- Purpose: carry torque between the two hubs of a servo coupling while the shafts sit slightly out of line.
- Datum: the end face of the first hub's spigot, on the axis. The second spigot faces it 25 mm away.
- Each spigot is a thick ring of 304 stainless, 38 mm across. Starting 1.3 mm behind its face, it tapers over 0.7 mm to a 37.4 mm groove. A 51 mm collar stands 5 mm behind the face.
- Torque: 30 Nm peak, reversing, without play. Wind-up under 0.15° at 25 Nm.
- Movement, one at a time: 0.6 mm lengthways, 1.5° of angle or 0.15 mm of offset. Thrust at 0.5 mm: 50 N at most.
- Life: 20,000 hours at 3,000 rpm, dry, up to 120 °C, with coolant mist.
- Clear circle: 65 mm.
- Quantity: 1,500 a year.

Torque wants a thick wall and bending wants a thin one. Three nested plies of 0.15 mm give both. A solid 0.45 mm wall would push with about 250 N at 0.5 mm, against 27 N for the plies. A single 0.15 mm ply would wind up about 0.18°.

Five folds at a 5 mm pitch fill the 25 mm between the spigots. They run from 38 mm inside to 55 mm outside. Offset is the hardest case, at about 112 MPa for 0.15 mm; four folds in 20 mm would see 175 MPa. Life still needs a fatigue test.

The tubes are rolled and seam welded from 316L strip, which is ductile enough to hydroform, then shaped together between split dies. Crests and roots have a 0.7 mm radius at mid-wall.

Each end has a 3 mm cuff, with its last 1 mm rolled down into the spigot's groove so that the plies lie tight. Its square edge is laser welded all round, about 4 mm from the first flank and so away from the bending.

The part in CadQuery (millimetres):

```python
"""Bellows. The first spigot's end face lies at z = 2.5, and the second spigot is toward +z."""

import cadquery as cq

LEAD_L = 0.5
BAND_L = 0.8  # at the full diameter, under the end root
RAMP_L, GROOVE_DEPTH = 0.7, 0.3
BELLOWS_OD = 55
BELLOWS_ID = 38
FOLDS = 5
FOLD_PITCH = 5
FOLD_R = 0.7  # in the middle of the wall; the dies leave a short flat on each round crest and root
CUFF_L = 3  # keeps the weld out of the bending wall
PLY, PLIES = 0.15, 3
WALL = PLY * PLIES
FOLDED_L = FOLDS * FOLD_PITCH
BELLOWS_L = FOLDED_L + 2 * CUFF_L
BAND_END = LEAD_L + BAND_L  # from the spigot's face

# The crests lie at whole pitches from z = 0; the plies are drawn as one wall
root, crest = (BELLOWS_ID + WALL) / 2, (BELLOWS_OD - WALL) / 2
half = (FOLD_PITCH / 2 - WALL) / 2  # a crest or root is half a pitch wide over the wall
fold = [(root, half - FOLD_PITCH / 2), (crest, -half), (crest, half), (root, FOLD_PITCH / 2 - half)]
corners = [(r, z + n * FOLD_PITCH) for n in range(1, FOLDS + 1) for r, z in fold]
start, floor, ramp = FOLD_PITCH / 2 - CUFF_L, root - GROOVE_DEPTH, FOLD_PITCH / 2 - BAND_END
lower_cuff = [(floor, start), (floor, ramp - RAMP_L), (root, ramp)]
upper_cuff = [(r, FOLDED_L + FOLD_PITCH - z) for r, z in reversed(lower_cuff)]
middle = cq.Wire.makePolygon(
    [cq.Vector(r, 0, z) for r, z in lower_cuff + corners + upper_cuff]
).fillet(FOLD_R)
bellows = (
    cq.Workplane("XZ")
    .add(middle)
    .toPending()
    .offset2D(WALL / 2)
    .revolve(360, (0, 0, 0), (0, 1, 0))
)
# square edges on the cuffs
bellows = bellows.intersect(
    cq.Workplane("XY", origin=(0, 0, start)).circle(BELLOWS_OD).extrude(BELLOWS_L)
)

result = bellows
```
